This is the lower half of a hand-turned ring, 138 mm across, round a lamp's fixed 105 mm core. Ten are made a year. Heights are from the desk; the floor plate's top is at 7.66 mm.

Three followers, at 20°, 140° and 260°, press down with 22 N in all. Their 6 mm shoes reach from the ring's bore to radius 64.6 mm. From undersides at 29 mm they rise 18.8 mm in the first 170° and 18.3 mm more by 270°, held by dry friction (coefficient 0.2). A fourth, at 218°, rises 20.9 mm from 11 mm between 160° and 272°.

The upper half overlaps from 69 to 76 mm with a 133 mm bore, nine radial M3 screws at 72.5 mm and a 6.3 mm timing notch. Two 3 mm stop pins stand at radius 55.8 mm, up to 13 mm high. A 4 mm detent ball with a 10 mm spring sits at radius 64 mm.

Four curved internal grooves at ten a year point to printing; I use PLA in 0.1 mm layers.

The bore is 118 mm. There the steepest groove rises 10.3°, below the 11.3° friction angle, so the followers hold. The grooves reach radius 65 mm and leave a 4 mm outer wall. The followers press down, so each groove's lower flank is square and prints as a top face. The upper flank leans 45° and needs no support.

The band starts at 8.16 mm, 0.5 mm above the floor plate. Its top steps in to 132.8 mm across to enter the upper half. A 6 mm tooth there fits the notch, so the halves meet at one timing only. Nine 2.5 mm holes let the M3 screws cut their own threads. A 6 mm lug inside the bore meets the stop pins, and a 4.2 mm blind hole holds ball and spring.

The part in FreeCAD (millimetres):

```python
"""Band B, the lower half of the ring, printed upright and drawn as it stands 170 degrees into its turn. Three grooves hold up the three followers that press down together; a fourth, the lowest, lifts the follower at 218 degrees."""

import FreeCAD as App
import Part
from FreeCAD import Vector
from math import acos, asin, atan2, ceil, cos, degrees, hypot, radians, sin, sqrt, tan


def polar(radius, angle):
    return radius * cos(radians(angle)), radius * sin(radians(angle))


STOWED, TASK, AMBIENT = 0, 170, 270  # degrees of the ring, clockwise from above
HEIGHT = {STOWED: 160, TASK: 340, AMBIENT: 400}  # of the light, in mm
TILT = {STOWED: -90, TASK: -60, AMBIENT: 30}  # degrees of the beam above level
RETAINER_GAP = 0.03  # the core is this much under its bearing's bore, on the diameter: a slip fit
RING_BEARING = (105, 130, 13)
FOOT_T = 5
FLOOR_T = 2.66  # the nearest stock to 2.5
DECK = FOOT_T + FLOOR_T
BASE_D = 138
RUNNING_GAP = 0.5
BAND_Z = DECK + RUNNING_GAP
BORE_R, GROOVE_R, GROOVE_FLOOR, PAN_GROOVE_FLOOR = 59, 65, 2.15, 2.05
LAP_R, LAP_FROM, LAP_TO = 66.5, 69, 76  # the lapped seam
SEAM_Z = 72.5
SEAM_AT = [first + 120 * k for k in range(3) for first in (15, 60, 95)]
SEAM_KEY_AT, SEAM_KEY = 115, (63, 6, 3)  # one tooth times the upper half to this one: inner radius, width, height
LEAD = 9.8  # steepest groove, at its mean radius
RISE = radians((BORE_R + GROOVE_R) / 2) * tan(radians(LEAD))  # mm for each degree of the ring
OVERRUN = 5  # degrees of groove beyond each stop
STOP_LUG_W = 6
STOP_PIN_L = 8
DETENT_R, DETENT_BALL, DETENT_HOLE, DETENT_SPRING = 64, 4, 2, (0.4, 3.8, 10, 13)  # spring: wire, outside, fitted, free
DETENT_Z = DECK + sqrt(DETENT_BALL**2 - DETENT_HOLE**2) / 2
DETENT_SEAT = DETENT_Z + sqrt((DETENT_BALL / 2) ** 2 - (DETENT_SPRING[1] / 2 - DETENT_SPRING[0]) ** 2)
CORE_R = (RING_BEARING[0] - RETAINER_GAP) / 2
SHOE_CROWN = 12  # radius of the sole, which spans the steps between printed layers
CROWN_LIFT = SHOE_CROWN * (hypot(1, RISE / radians(BORE_R)) - 1)  # it rides this much higher on the steepest ramp than on a flat
SHOES_B = (20, 140, 260)
SHOE_PAN = 218
AXLE_Z = 295
ARM_L = 131
LIGHT_L, ON_FOOT = 37, 3.5  # the light lies this far along the beam from the head's pivot, and the foot raises it
ARM = {pose: degrees(asin((HEIGHT[pose] + ON_FOOT - polar(LIGHT_L, TILT[pose])[1] - AXLE_Z) / ARM_L)) for pose in HEIGHT}  # above level
CRANK_L, CRANK_AT, LEVER_L, LEVER_AT = 13.5, 102, 8, 82
MODULE = 1
TEETH = 40
PITCH_R = MODULE * TEETH / 2


def lever_pin(pose):
    """The rod's upper pin, from the axle."""
    (x, z), (dx, dz) = polar(ARM_L, ARM[pose]), polar(LEVER_L, LEVER_AT + TILT[pose] - TILT[TASK])
    return x + dx, z + dz


CRANK_PIN = polar(CRANK_L, CRANK_AT)
ROD_RUN = [b - a for a, b in zip(CRANK_PIN, lever_pin(TASK))]
ROD_L = hypot(*ROD_RUN)


def crank_turn(pose):
    """Degrees that the crank stands from TASK."""
    x, z = lever_pin(pose)
    return degrees(atan2(z, x) + acos((x * x + z * z + CRANK_L**2 - ROD_L**2) / (2 * hypot(x, z) * CRANK_L))) - CRANK_AT


STROKE_B = {pose: PITCH_R * radians(crank_turn(pose)) for pose in ARM}
SLIDER_FROM, SLIDER_TO = 160, 272  # degrees of the ring between which the fourth follower's groove rises
FLANK_B = 29
FLANK_PAN = 11
AXIS_Z = Vector(0, 0, 1)


def half_section(*points):
    """A profile in (radius, z), to revolve."""
    corners = [Vector(r, 0, z) for r, z in points]
    return Part.Face(Part.makePolygon(corners + corners[:1]))


def block(xs, ys, zs):
    return Part.makeBox(xs[1] - xs[0], ys[1] - ys[0], zs[1] - zs[0], Vector(xs[0], ys[0], zs[0]))


def track(azimuth, path, profile):
    """A groove round the z axis: the profile, in (radius, z), is led along a path of (degrees, height). One solid for each run."""
    runs = []
    for (a0, z0), (a1, z1) in zip(path, path[1:]):
        steps = max(2, ceil((a1 - a0) / 8))
        sections = []
        for k in range(steps + 1):
            x, y = polar(1, azimuth + a0 + (a1 - a0) * k / steps)
            height = z0 + (z1 - z0) * k / steps
            corners = [Vector(r * x, r * y, height + z) for r, z in profile]
            sections.append(Part.makePolygon(corners + corners[:1]))
        runs.append(Part.makeLoft(sections, True, False, False, 8))
    return runs


def cam_groove(shoe_at, flank_z, law, way, floor=GROOVE_FLOOR):
    """law: (ring angle, stroke). The locking flank is square; the other leans 45 degrees, upward (way 1) or downward, and prints unsupported."""
    law = [(STOWED - OVERRUN, law[0][1]), *law, (AMBIENT + OVERRUN, law[-1][1])]
    mouth = BORE_R - 1
    profile = [(mouth, 0), (GROOVE_R, 0), (GROOVE_R, way * floor), (mouth, way * (floor + GROOVE_R - mouth))]
    return track(shoe_at - TASK, [(angle, flank_z + stroke - law[0][1]) for angle, stroke in law], profile)


outside, lap = BASE_D / 2, LAP_R - 0.1
top = STROKE_B[AMBIENT] + CROWN_LIFT
tilt = [(STOWED, STROKE_B[STOWED]), (TASK, 0), (TASK + top / RISE, top)]
pan = [(angle, angle * RISE) for angle in (SLIDER_FROM, SLIDER_TO)]

band = half_section((BORE_R, BAND_Z), (outside, BAND_Z), (outside, LAP_FROM), (lap, LAP_FROM), (lap, LAP_TO - 0.5), (lap - 0.5, LAP_TO), (BORE_R, LAP_TO)).revolve(Vector(0, 0, 0), AXIS_Z, 360)
seam_key = block((SEAM_KEY[0], lap - 0.7), (-SEAM_KEY[1] / 2, SEAM_KEY[1] / 2), (LAP_TO, LAP_TO + SEAM_KEY[2]))
seam_key.rotate(Vector(0, 0, 0), AXIS_Z, SEAM_KEY_AT)
stop_lug = block((CORE_R + 0.8, BORE_R + 1), (-STOP_LUG_W / 2, STOP_LUG_W / 2), (BAND_Z, FOOT_T + STOP_PIN_L))
band = band.fuse(seam_key).fuse(stop_lug).removeSplitter()

for shoe in SHOES_B:
    for run in cam_groove(shoe, FLANK_B, tilt, 1):
        band = band.cut(run)
for run in cam_groove(SHOE_PAN, FLANK_PAN, pan, 1, PAN_GROOVE_FLOOR):
    band = band.cut(run)

band = band.cut(Part.makeCylinder((DETENT_BALL + 0.2) / 2, DETENT_SEAT + DETENT_SPRING[2] - BAND_Z, Vector(DETENT_R, 0, BAND_Z)))
for angle in SEAM_AT:
    hole = Part.makeCylinder(2.5 / 2, outside - (BORE_R - 1), Vector(BORE_R - 1, 0, SEAM_Z), Vector(1, 0, 0))
    hole.rotate(Vector(0, 0, 0), AXIS_Z, angle)
    band = band.cut(hole)

result = band
Part.show(result)
```
